- Datum: the wrist axis of a palletiser's trolley. y runs along the arm.
- The plate is the floor of the trolley's box and holds the reducer that turns the gripper.
- Reducer, from below: 90 mm body, 115 mm flange with twelve 4.5 mm holes on a 102 mm circle. The body rises 27.5 mm above the flange's seat.
- Two upright cheeks, 140 x 12 mm, stand on it at y -90 and 152, tapped M6 at x -55, 0 and 55.
- The motor's stand has four M6 screws at x ±52, y 74 and 126.
- An M12 x 1 switch looks down at a radius of 70.5 mm, at 225°. A switch bracket has M4 screws at (48, -56) and (48, -38).
- Load: 300 N down and 98 N m about the axis. The plate rides at 1.65 m radius, so mass counts.
- 60 a year.

Everything on the trolley is swung at full radius, so the plate is aluminium, 6061-T6. It is 140 x 266 x 15 mm: as wide as the cheeks, and 6 mm longer than them at each end.

The outline is laser-cut. The reducer's 90 H7 seat and all holes are then cut in one holding, because belt centres, cheeks and gripper all refer to that bore.

15 mm gives the M4 reducer screws ample thread in aluminium and lets the M12 switch screw straight in. Between the bore and the M4 threads 4 mm remains. On a 51 mm radius, 98 N m makes 1.9 kN over twelve screws, or 160 N each, which friction under the flange carries.

The reducer hangs from below, with its body up through the plate. Its input then stands clear above for the belt. The cheeks are screwed from underneath through plain 6.6 mm holes.

The model, in OpenSCAD:

```openscad
// Wrist plate.

$fn = 96;

CLEAR_M6 = 6.6;  // ISO 273
LEAD_IN = 0.5;
SENSOR_D = 12;
WRIST_W = 140;
WRIST_T = 15;
WRIST_SPAN = [-102, 164];
CHEEK_Y = [-90, 152];
CHEEK_SCREWS = [-55, 0, 55];
WAVE_PCD = 102;
WAVE_BODY = 90;
WAVE_SCREWS = 12;
WRIST_CENTRES = 100;
PILLARS = [for (x = [-52, 52], y = [-26, 26]) [x, y]];
WRIST_HOME = [70.5, 225];
REACH_SENSOR_Y = -47;
SENSOR_ANGLE_X = 70;
SENSOR_ANGLE_SCREWS = [[-22, -9], [-22, 9]];
eps = 0.01;

function polar(radius, angle) = radius * [cos(angle), sin(angle)];

function circle_of(pcd, count) =
    [for (k = [0 : count - 1]) polar(pcd / 2, 360 * k / count)];

module span(x0, x1, y0, y1, radius) {
    offset(r = radius) offset(delta = -radius)
        translate([x0, y0]) square([x1 - x0, y1 - y0]);
}

module drilled(places, diameter) {
    for (p = places)
        translate([p[0], p[1], -eps])
            cylinder(h = WRIST_T + 2 * eps, d = diameter);
}

// An H7 bore with its lead-in.
module pilot_bore(diameter) {
    translate([0, 0, -eps]) {
        cylinder(h = WRIST_T + 2 * eps, d = diameter, $fn = 192);
        cylinder(h = LEAD_IN + eps, r1 = diameter / 2 + LEAD_IN + eps, r2 = diameter / 2, $fn = 192);
    }
}

CHEEK_HOLES = [for (x = CHEEK_SCREWS, y = CHEEK_Y) [x, y]];

difference() {
    linear_extrude(WRIST_T)
        span(-WRIST_W / 2, WRIST_W / 2, WRIST_SPAN[0], WRIST_SPAN[1], 6);
    pilot_bore(WAVE_BODY);
    drilled(circle_of(WAVE_PCD, WAVE_SCREWS), 4);
    drilled([for (s = SENSOR_ANGLE_SCREWS) [SENSOR_ANGLE_X, REACH_SENSOR_Y] + s], 4);
    drilled(CHEEK_HOLES, CLEAR_M6);
    drilled([for (p = PILLARS) [p[0], WRIST_CENTRES + p[1]]], 6);
    drilled([polar(WRIST_HOME[0], WRIST_HOME[1])], SENSOR_D);
}
```
